The hopper floor of a tennis ball launcher. Datum: centre of the housing's top edge; x right, y rearward, z up.
- Rests on 1 mm sheet, 268 x 338 inside; between y ±145 the left wall stands 1 mm further out. M4 screws at z -41: x ±71 front and rear, y 0, ±103 each side.
- A 220 mm feed disc turns about (8, 17), 4 mm above the floor. Balls drop at (-30, 70).
- Its gearmotor hangs below, face at z -84: 12 mm boss, M4 at (-12/28, ±14) turned -30°, 6 N m. Its hub's set screw, 8.5 above that face, is driven from outside the well, 36° from x, before the disc goes on.
- Index switch: M3 at (97, 42), (100, 24). Wire finger: screws at (-18, 149), (-2, 145), z -19.
- Flap hinges: y ±158.5, z -4, neck 182, opening 17° outward; x ±127, z 7, neck 254, 19°. Pivot blocks screw down 10 mm inboard, 6.5 below and 4.5 beyond each neck's end. When the flaps are folded inward, the side flaps' 20 mm straps hang out across the end lips at x ±27.
- Load: 45 N of balls; 50 N at a flap's edge, 181–191 mm up.
- Full sun; 1,500 yearly.

A round well, sloping floor, bosses and flap stops in one piece call for moulding, and the sun calls for ASA. The floor falls 6 degrees to a well of 112.5 mm radius, which leaves 2.5 mm round the disc. The drop hole is 78 mm, for a 68.6 mm ball.

The disc has only 4 mm under it, so the motor's seat must not sag. Ribs 15 mm deep carry the 3 mm floor's load out to the well's wall.

Open flaps lean on lips drawn up from the deck's own wall, 21 mm above the side hinges and 30 above the end ones. A 50 N push on a side flap presses its lip with 50 × 181 / 22 = 410 N, so six gussets tie each side lip to the floor. The end lips have two gaps each.

Flat pads back the housing screws, so the sheet pulls down on a firm face. Their insert holes are drilled afterwards, which saves side slides in the tool.

The part in FreeCAD (millimetres):

```python
"""Deck. The hopper's floor. z = 0 lies 392 below the housing's top edge."""

import FreeCAD as App
import Part
from FreeCAD import Vector
from math import acos, cos, degrees, radians, sin, tan

WIDTH, DEPTH, HEIGHT = 270, 340, 360
SHELL_T = 1
SHELL_Z = 32
TOP_Z = SHELL_Z + HEIGHT
UPPER_ROW_Z = TOP_Z - 41
END_SCREW_X = 71
SIDE_SCREW_PITCH = 103
SHELL_PLAY = 1  # round the deck
SCREW_PAD_W = 16
SCREW_PAD_PLAY = 0.05
SCREW_PAD_RAMP = 4
CLEAR_M3 = 3.4
CLEAR_M4 = 4.5
SUNK_HEAD, INDEX_SCREW_SUNK = 2.24, 0.1  # ISO 10642: the head's diameter over the thread's
INSERT_HOLE = 5
PILOT = {2.9: 2.3, 4.2: 3.4}  # for tapping screws in plastic
WALL, RIM_WALL, RIB_T, DRAFT = 3, 3.4, 2, 0.5  # mouldings
FLAP_T = 4
FLAP_PLAY = 0.5
FLAP_HEEL_ROOM = 5.6
LIP_T, LIP_ROOT_T, LIP_LAND = 2.9, 3.9, 3  # an open flap leans on a lip of the deck, whose top is its stop above its hinge
LIP_SHELF_Z, LIP_PASS = 396.3, 0.7  # the end lips step outward, so that the side flaps fold down between them
STRAP_GAP_W, STRAP_GAP_Z = 26, 395  # the folded flaps' straps hang out through the end lips
SIDE_FLAP = dict(half=168, neck=127, offset=127, z=399, lean=19, stop=21, strap=154)
END_FLAP = dict(half=123, neck=91, offset=158.5, z=388, lean=17, stop=30)
BLOCK_W = 8
BLOCK_SCREW = 10
BLOCK_HOOD_R = 6.5
BLOCK_TOE = 10
DECK_Z, DECK_TOP_Z, DECK_RIM_T = 342, TOP_Z + 0.5, 2.5
DISC_AT = (8, 17)
WELL_Z, WELL_R, WELL_RIM_Z, FUNNEL_SLOPE = 308, 112.5, 369, 6
POCKET_CIRCLE_R = 65
DROP_D = 78
DROP_X = -30
DROP_ANGLE = degrees(acos((DROP_X - DISC_AT[0]) / POCKET_CIRCLE_R))  # puts the drop hole at DROP_X
DISC_MAGNET_R, FEED_MOTOR_ANGLE, FEED_HALL_ANGLE = 92, -30, 10
SEPARATOR_Z = 373
SEPARATOR_HALF = 5
SEPARATOR_TRAIL = 50
SEPARATOR_EYE = 80
SEPARATOR_EYE_R = 3.3
SEPARATOR_HOLES = [(SEPARATOR_EYE, side * (SEPARATOR_HALF + SEPARATOR_EYE_R)) for side in (-1, 1)]
FLAP_REST_Y, GUSSET_YS, GUSSET_L = 90, (60, 90, 118), 16  # gussets tie the side lips to the floor
WELL_RIB_T, WELL_RIB_H, WELL_RIB_X, WELL_RIB_Y, SPRUE_D = 2.3, 15, 12, 23.5, 5.5  # under the well's floor, along and across the gearmotor
GEARBOX_HOLES = [(x, y) for x in (-12, 28) for y in (-14, 14)]
GEARBOX_PILOT = 13
HUB_SET_Z = 8.5
HALL_R, HALL_PITCH = 24, 18


def polar(r, angle, centre=(0, 0)):
    return centre[0] + r * cos(radians(angle)), centre[1] + r * sin(radians(angle))


def place(x, y, z=0, turn=0):
    """A level frame, turned about z."""
    return App.Placement(Vector(x, y, z), App.Rotation(Vector(0, 0, 1), turn))


def facing(point, z_dir):
    """A frame on an upright wall, z pointing out and x up."""
    up, out = Vector(0, 0, 1), Vector(*z_dir)
    return App.Placement(Vector(*point), App.Rotation(up, out.cross(up), out, "ZXY"))


def moved(shape, placement):
    return shape.transformed(placement.toMatrix())


ACROSS = App.Placement(Vector(), App.Rotation(Vector(1, 1, 1), 120))  # lays x, y, z along y, z, x
HALL_HOLES = [(x, HALL_R) for x in (-HALL_PITCH / 2, HALL_PITCH / 2)]
FEED_MOTOR = place(*DISC_AT, WELL_Z, FEED_MOTOR_ANGLE)
FEED_HALL = place(*polar(DISC_MAGNET_R, FEED_HALL_ANGLE, DISC_AT), WELL_Z, FEED_HALL_ANGLE + 90)
SEPARATOR = place(*polar(POCKET_CIRCLE_R, DROP_ANGLE, DISC_AT), SEPARATOR_Z, DROP_ANGLE - SEPARATOR_TRAIL)
FLAPS = {"front": (END_FLAP, 0), "right": (SIDE_FLAP, 90), "rear": (END_FLAP, 180), "left": (SIDE_FLAP, 270)}
HINGES = {name: place(0, 0, 0, turn) * place(0, -flap["offset"], flap["z"]) for name, (flap, turn) in FLAPS.items()}
BLOCKS = [HINGES[name] * place(side * (flap["neck"] + FLAP_PLAY + BLOCK_W / 2), 0) for name, (flap, _) in FLAPS.items() for side in (-1, 1)]


def screw_row(z, side_ys):
    """Places on the shell's outside, z pointing out and x up."""
    ends = [facing((x, side * DEPTH / 2, z), (0, side, 0)) for side in (-1, 1) for x in (-END_SCREW_X, END_SCREW_X)]
    return ends + [facing((x, y, z), (x, 0, 0)) for x in (WIDTH / 2, -WIDTH / 2 - SHELL_T) for y in side_ys]


UPPER_ROW = screw_row(UPPER_ROW_Z, [-SIDE_SCREW_PITCH, 0, SIDE_SCREW_PITCH])
FEED_HUB = place(*DISC_AT, WELL_Z, DROP_ANGLE)  # between two pockets


def polygon(points):
    """A flat face from its corners."""
    return Part.Face(Part.makePolygon(points + points[:1]))


def turned(*profile):
    """A solid of revolution about z from its (r, z) profile."""
    return polygon([Vector(0, -r, z) for r, z in profile]).revolve(Vector(0, 0, 0), Vector(0, 0, 1), 360)


def rounded(width, depth, radius, z):
    """The outline of a rectangle with round corners."""
    x, y = width / 2 - radius, depth / 2 - radius
    corners = [(x, y, 0), (-x, y, 90), (-x, -y, 180), (x, -y, 270)]
    arcs = [Part.makeCircle(radius, Vector(cx, cy, z), Vector(0, 0, 1), turn, turn + 90) for cx, cy, turn in corners]
    edges = []
    for arc, following in zip(arcs, arcs[1:] + arcs[:1]):
        edges += [arc, Part.makeLine(arc.valueAt(arc.LastParameter), following.valueAt(following.FirstParameter))]
    return Part.Wire(edges)


def drafted(width, depth, radius, z_wide, z_narrow, at=(0, 0), draft=DRAFT):
    """A block with round corners that narrows from one height to another."""
    height = abs(z_narrow - z_wide)
    inset = height * tan(radians(draft))
    if radius:
        wide = rounded(width, depth, radius, z_wide)
        narrow = rounded(width - 2 * inset, depth - 2 * inset, radius - inset, z_narrow)
        block = Part.makeLoft([wide, narrow], True, True)
    else:
        x, y = width / 2, depth / 2
        block = Part.makeWedge(-x, 0, -y, inset - y, inset - x, x, height, y, y - inset, x - inset)
        tilt = 90 if z_narrow > z_wide else -90
        block = moved(block, App.Placement(Vector(0, 0, z_wide), App.Rotation(Vector(1, 0, 0), tilt)))
    return block.translated(Vector(at[0], at[1], 0))


def boss(d, z_root, z_tip):
    """A drafted pillar, d across at its tip."""
    return turned((0, z_root), (d / 2 + abs(z_tip - z_root) * tan(radians(DRAFT)), z_root), (d / 2, z_tip), (0, z_tip))


def pilot(size, z_mouth, z_floor):
    """The cored hole for a tapping screw."""
    return boss(PILOT[size] - 0.1, z_mouth, z_floor)


def holes(d, places):
    """Round holes through the well's floor."""
    return [Part.makeCylinder(d / 2, WALL, Vector(x, y, WELL_Z)) for x, y in places]


def spots(frame, points):
    """Where points of a level frame lie in plan."""
    return [tuple(frame.multVec(Vector(x, y, 0)))[:2] for x, y in points]


LINER_W, LINER_D, LINER_R = WIDTH - 2 * (SHELL_T + SHELL_PLAY), DEPTH - 2 * (SHELL_T + SHELL_PLAY), 6


def pad_depth(root):
    """How far a pad lies under the shell's outside at its screw, so far from the parting."""
    return SHELL_T + SCREW_PAD_PLAY + abs(root) * tan(radians(DRAFT))


def screw_pads(row, root, tip):
    """A flat pad behind each screw of a row, from the parting at root to a lead-in at tip, both measured up from the screw."""
    face, back, onward = -pad_depth(0), -SHELL_T - SHELL_PLAY - 2, 1 if tip > root else -1
    pad = moved(drafted(SCREW_PAD_W, face - back, 0, root, tip, (0, (face + back) / 2)), ACROSS)
    ramp = [(tip + onward * SCREW_PAD_RAMP, 2 * back - face + 0.5), (tip - onward * SCREW_PAD_RAMP, face + 0.5),
            (tip + onward * SCREW_PAD_RAMP, face + 0.5)]
    lead_in = polygon([Vector(x, -SCREW_PAD_W, z) for x, z in ramp]).extrude(Vector(0, 2 * SCREW_PAD_W, 0))
    pad = pad.cut(lead_in)
    return [moved(pad, screw) for screw in row]


def well(grow, far_z):
    """What lies above the hopper's floor (grow = 0, far_z high) or below its underside (grow = WALL, far_z low)."""
    r, far = WELL_R + grow, 300
    rim_r, rim_z = r + 1, WELL_RIM_Z - grow * 0.88
    floor = WELL_Z + WALL - grow
    return turned((0, floor), (r - 2 - grow / 2, floor), (r, floor + 2 + grow / 2), (rim_r, rim_z), (far, rim_z + (far - rim_r) * tan(radians(FUNNEL_SLOPE))), (far, far_z), (0, far_z))


INDEX_SCREWS = [FEED_HALL * place(x, 0) for x, _ in HALL_HOLES]


def deck_through_holes():
    cuts = holes(DROP_D, [polar(POCKET_CIRCLE_R, DROP_ANGLE, DISC_AT)])
    cuts += holes(GEARBOX_PILOT, [DISC_AT])
    cuts += holes(CLEAR_M4, spots(FEED_MOTOR, GEARBOX_HOLES))
    # their heads lie under the floor's face, clear of the disc
    r, head = CLEAR_M3 / 2, SUNK_HEAD * 3 / 2 + INDEX_SCREW_SUNK
    sunk = turned((0, 0), (r, 0), (r, WALL - head + r), (head, WALL), (0, WALL))
    return cuts + [moved(sunk, screw) for screw in INDEX_SCREWS]


SET_SCREW_ACCESS = FEED_HUB * facing((0, -WELL_R - 2 * WALL, HUB_SET_Z), (0, -1, 0))
SET_SCREW_ACCESS_D = 6


def flap_stop(sizes):
    """How far from the middle an open flap leans on the deck, and how high."""
    lean = radians(sizes["lean"])
    return sizes["offset"] + sizes["stop"] * tan(lean) + FLAP_T / 2 / cos(lean), sizes["z"] + sizes["stop"]


def lip_span(sizes):
    """The room between a lip's two drafted ends."""
    return drafted(2 * sizes["neck"] + 0.6, 2 * DEPTH, 0, WELL_RIM_Z - 2, flap_stop(sizes)[1] + 1, draft=1)


def lip_outside(sizes, edge):
    """A lip's outer face, from the shell's edge up."""
    stop, top = flap_stop(sizes)
    if sizes is SIDE_FLAP:
        return [(edge + SHELL_T / 2, TOP_Z), (stop + LIP_T, top)]
    step = stop + LIP_T - 0.3 - edge
    return [(edge, TOP_Z), (edge + step, TOP_Z + step), (stop + LIP_T, top)]


def lip(sizes, edge):
    """The deck's wall along the neck of a flap in front: it rests on the shell's edge, and rises round the flap's heel to its stop."""
    stop, top = flap_stop(sizes)
    hinge, z, liner = sizes["offset"], sizes["z"], edge - SHELL_T - SHELL_PLAY
    room, root, floor = hinge + FLAP_HEEL_ROOM, liner - LIP_ROOT_T, WELL_RIM_Z - 1
    inside = [(SIDE_FLAP["half"] + LIP_PASS, LIP_SHELF_Z), (room + 0.1, LIP_SHELF_Z - 2.3)] if sizes is END_FLAP else [(room, z + 1)]
    section = [*lip_outside(sizes, edge), (stop, top), (stop - LIP_LAND * tan(radians(sizes["lean"])), top - LIP_LAND),
               *inside, (room - 0.1, z - 2.3), (root, z - FLAP_HEEL_ROOM), (root - 0.25, floor), (liner - 1, floor), (liner - 1, TOP_Z)]
    reach = sizes["neck"] + 1
    wall = polygon([Vector(-reach, -y, height) for y, height in section]).extrude(Vector(2 * reach, 0, 0))
    return wall.common(lip_span(sizes))


def strap_gaps():
    top = flap_stop(END_FLAP)[1] + 1
    return [drafted(STRAP_GAP_W, 2 * DEPTH, 0, top, STRAP_GAP_Z, (side * (SIDE_FLAP["strap"] - SIDE_FLAP["offset"]), 0), 1) for side in (-1, 1)]


def gusset():
    """At the right lip; it keeps under the side flap's heel, and beside the folded end flaps."""
    wall, top, floor = LINER_W / 2 - LIP_ROOT_T + 0.5, SIDE_FLAP["z"] - FLAP_HEEL_ROOM - 0.4, WELL_RIM_Z - 1
    section = [(wall, floor), (wall, top), (wall - 0.8, top), (END_FLAP["half"] + 0.8, END_FLAP["z"] - FLAP_T / 2 - 0.5), (wall - GUSSET_L + 1, floor)]
    web = polygon([Vector(x, -RIB_T, z) for x, z in section]).extrude(Vector(0, 2 * RIB_T, 0))
    return web.common(drafted(2 * WIDTH, WALL + 0.1, 0, DECK_Z, top + 1))


def pad_reliefs():
    """Behind each screw's pad the wall is set back, which keeps it even."""
    root, face = TOP_Z + 8 - UPPER_ROW_Z, 0.3 - pad_depth(0) - LIP_ROOT_T
    relief = drafted(SCREW_PAD_W - 2, LIP_ROOT_T, 0, root, root + DECK_Z - TOP_Z, (0, face - LIP_ROOT_T / 2))
    return [moved(relief, screw * ACROSS) for screw in UPPER_ROW]


def lips():
    half = [lip(END_FLAP, DEPTH / 2), moved(lip(SIDE_FLAP, WIDTH / 2), place(0, 0, 0, 90))]
    web = gusset()
    half += [web.translated(Vector(0, side * y, 0)) for y in GUSSET_YS for side in (-1, 1)]
    walls = half + [moved(shape, place(0, 0, 0, 180)) for shape in half]
    return walls[0].multiFuse(walls[1:]).cut(pad_reliefs() + strap_gaps())


def well_ribs():
    """They carry the gearmotor's seat to the well's wall, so that the disc keeps its distance from the floor."""
    reach = 2 * WELL_R
    ribs = []
    for side in (-1, 1):
        ribs.append(drafted(2 * reach, WELL_RIB_T, 0, 1, -WELL_RIB_H, (0, side * WELL_RIB_Y)))
        for x in (-WELL_RIB_X, WELL_RIB_X):
            ribs.append(drafted(WELL_RIB_T, reach, 0, 1, -WELL_RIB_H, (x, side * (WELL_RIB_Y + reach / 2))))
    part = ribs[0].multiFuse(ribs[1:])
    part = part.common(turned((0, 1), (WELL_R - 3, 1), (WELL_R - 3, 0), (WELL_R - 3 - WELL_RIB_H, -WELL_RIB_H), (0, -WELL_RIB_H)))
    drop = place(*polar(POCKET_CIRCLE_R, DROP_ANGLE - FEED_MOTOR_ANGLE))
    part = part.cut(moved(boss(DROP_D + 6, -WELL_RIB_H - 1, 2), drop))
    part = part.fuse(moved(boss(SPRUE_D, 1, -WELL_RIB_H), place(-WELL_RIB_X, -WELL_RIB_Y)))
    return moved(part.removeSplitter(), FEED_MOTOR)


drilled = True

seat_z = -BLOCK_HOOD_R
inner_w, inner_d = LINER_W - 2 * DECK_RIM_T, LINER_D - 2 * DECK_RIM_T
above = drafted(inner_w, inner_d, 3.5, DECK_TOP_Z, WELL_Z).multiFuse(pad_reliefs())
above = above.common(moved(well(0, TOP_Z + 20), place(*DISC_AT)))
standing = []
for block in BLOCKS:  # seats of the pivot blocks
    standing.append(moved(boss(7, -50, seat_z), block * place(0, BLOCK_SCREW)))
    standing.append(moved(drafted(WALL + 0.9, 2 * (BLOCK_SCREW + BLOCK_TOE), 0, -50, seat_z), block))
for x in (-1, 1):  # rests of the folded end flaps
    for y in (-1, 1):
        standing.append(drafted(30, RIB_T + 0.5, 0, DECK_Z, END_FLAP["z"] - FLAP_T / 2, (x * (LINER_W / 2 - 3), y * FLAP_REST_Y)))
for spot in spots(SEPARATOR, SEPARATOR_HOLES):
    standing.append(moved(boss(9.5, DECK_Z, SEPARATOR_Z), place(*spot)))
above = above.cut(standing)

under_w = LINER_W - 2 * RIM_WALL - 0.4
below = drafted(under_w, LINER_D - 2 * RIM_WALL - 0.4, 2.5, DECK_Z, TOP_Z)
# the left pads reach further out, and are cored as much deeper
cores = [drafted(2 * SHELL_T, SCREW_PAD_W - 2, 0, DECK_Z, TOP_Z, (-under_w / 2, y)) for y in (-SIDE_SCREW_PITCH, 0, SIDE_SCREW_PITCH)]
below = below.multiFuse(cores + [Part.makeBox(2 * WIDTH, 2 * DEPTH, 60, Vector(-WIDTH, -DEPTH, DECK_Z - 60))])
below = below.common(moved(well(WALL, WELL_Z - 20), place(*DISC_AT)))

part = drafted(LINER_W, LINER_D, LINER_R, TOP_Z, DECK_Z).multiFuse([
    drafted(LINER_W, LINER_D, LINER_R, TOP_Z, DECK_TOP_Z),
    *screw_pads(UPPER_ROW, TOP_Z - UPPER_ROW_Z, DECK_Z - UPPER_ROW_Z),
    Part.makeCylinder(WELL_R + 2 * WALL, DECK_Z - WELL_Z, Vector(*DISC_AT, WELL_Z)),
])
part = part.cut(above)
part = part.fuse(lips())
part = part.cut([below, *deck_through_holes()])

added, cored = [well_ribs()], []
for block in BLOCKS:  # the low seats go on below the floor, the high ones are cored from there
    seat = block * place(0, BLOCK_SCREW, seat_z)
    if block.Base.z < TOP_Z:
        added.append(moved(boss(6, -2, -12.5), seat))
    else:
        cored.append(moved(boss(3.2, -40, -12.5), seat))
    cored.append(moved(pilot(2.9, 0, -10.5), seat))
for x, y in SEPARATOR_HOLES:
    eye = SEPARATOR * place(x, y)
    added.append(moved(boss(8, -2, -10), eye))
    cored.append(moved(pilot(4.2, 0, -8.5), eye))
if drilled:
    for screw in UPPER_ROW:
        cored.append(moved(Part.makeCylinder(INSERT_HOLE / 2, 8, Vector(0, 0, -8)), screw))
    cored.append(moved(Part.makeCylinder(SET_SCREW_ACCESS_D / 2, 10, Vector(0, 0, -10)), SET_SCREW_ACCESS))
part = part.multiFuse(added).cut(cored)

result = part.removeSplitter()
Part.show(result)
```
